Behind each arm of a multirotor, something must join two decks 75 mm apart and hold the arm's socket. We need 360 a year. Take the front face at arm height as datum; the lower deck is 52.5 mm below it. The socket has four 7.9 mm studs with M4 screws, along an axis that rises 6°. They end 0.8 mm behind the front at ±16 mm, 16.4 mm above and 19.8 mm below datum, and need seats that don't creep. Peak thrust is 56 N, 575 mm out. A plastic brace pulls on two M4 screws at ±17.5 mm, 43 mm below. Each deck has two M3 countersunk holes, 16 mm apart and 6 mm behind the front. From below, two M4 screws at ±7.5 mm, 19.5 mm behind the front, bring in a leg's pull, 500 N each. A 5 mm lead passes through on the arm's axis.

The thrust makes 56 N × 0.575 m = 32 N m, which the decks hold as a couple of about 430 N over 75 mm. I mill the piece from 6061 so that the studs seat on metal and every screw finds a thread in it.

It is a plate 43 mm wide and 10 mm thick. A 21 × 57 mm window lets the lead through and saves about 32 g. It leaves two 11 mm uprights. At the lower studs the bending is 430 N × 33 mm = 14 N m, and with the M4 holes taken off the stress is about 65 MPa, well below yield.

The stud seats are shallow 8 mm spot faces, cut at 6° so that the studs land flat. A foot 26 mm wide and 7 mm high reaches 15 mm back at the lower deck to take the two screws from below.

The part in CadQuery (millimetres):

```python
"""Root post. Joins the decks behind an arm and carries its socket; its foot takes a leg's pull.
The origin lies on the front face at arm height; Y points up and Z out toward the arm."""

import math

import cadquery as cq


def pair(x, y=0):
    return [(x, y), (-x, y)]


ARM_Z = 400
DIHEDRAL = 6
WALL = 2
DECK_T = 2.5
LOWER_Z, POST_H = 345, 75  # decks and posts
FLOOR_Z = LOWER_Z + DECK_T
UPPER_Z = FLOOR_Z + POST_H
POST_W, POST_T, POST_WINDOW, POST_SCREW_Y, POST_SCREW_IN = 43, 10, (21, 57), 8, 6
POST_FOOT, POST_FOOT_SCREWS = (26, 7, 15), pair(7.5, -19.5)
BRACE_ROOT = 13
BRACE_SCREWS = pair(17.5, -43)
STUD_SEAT = 8
SOCKET_STUDS = [([(-18, 16), (-18, -16)], -14), ([(18, 16), (18, -16)], -17.8)]
RISE = math.radians(DIHEDRAL)
SOCKET_ON_POST = cq.Plane(
    origin=(0, 0, BRACE_ROOT + WALL),
    xDir=(0, -math.cos(RISE), math.sin(RISE)),
    normal=(0, math.sin(RISE), math.cos(RISE)),
)


def rod(d, z0, z1, spots, on="XY"):
    return cq.Workplane(on).workplane(offset=z0).pushPoints(spots).circle(d / 2).extrude(z1 - z0)


def slab(width, length, z0, z1, y):
    return cq.Workplane("XY", origin=(0, y, z0)).rect(width, length).extrude(z1 - z0)


low, high = FLOOR_Z - ARM_Z, UPPER_Z - ARM_Z
middle = (low + high) / 2

window = slab(*POST_WINDOW, -POST_T, 0, middle).edges("|Z").fillet(6)
foot = slab(*POST_FOOT[:2], -POST_T - POST_FOOT[2], -POST_T, low + POST_FOOT[1] / 2)
post = (
    slab(POST_W, POST_H, -POST_T, 0, middle)
    .edges("|Z")
    .fillet(2)
    .cut(window)
    .union(foot)
    .cut(rod(4, -high, -low, POST_FOOT_SCREWS, "XZ"))
    .cut(rod(4, -POST_T, 0, BRACE_SCREWS))
)
for spots, end in SOCKET_STUDS:
    post = post.cut(rod(STUD_SEAT, end, 0, spots, SOCKET_ON_POST))
    post = post.cut(rod(4, end - POST_T, end, spots, SOCKET_ON_POST))
post = post.cut(rod(3, -high, -low, pair(POST_SCREW_Y, -POST_SCREW_IN), "XZ"))

result = post
```
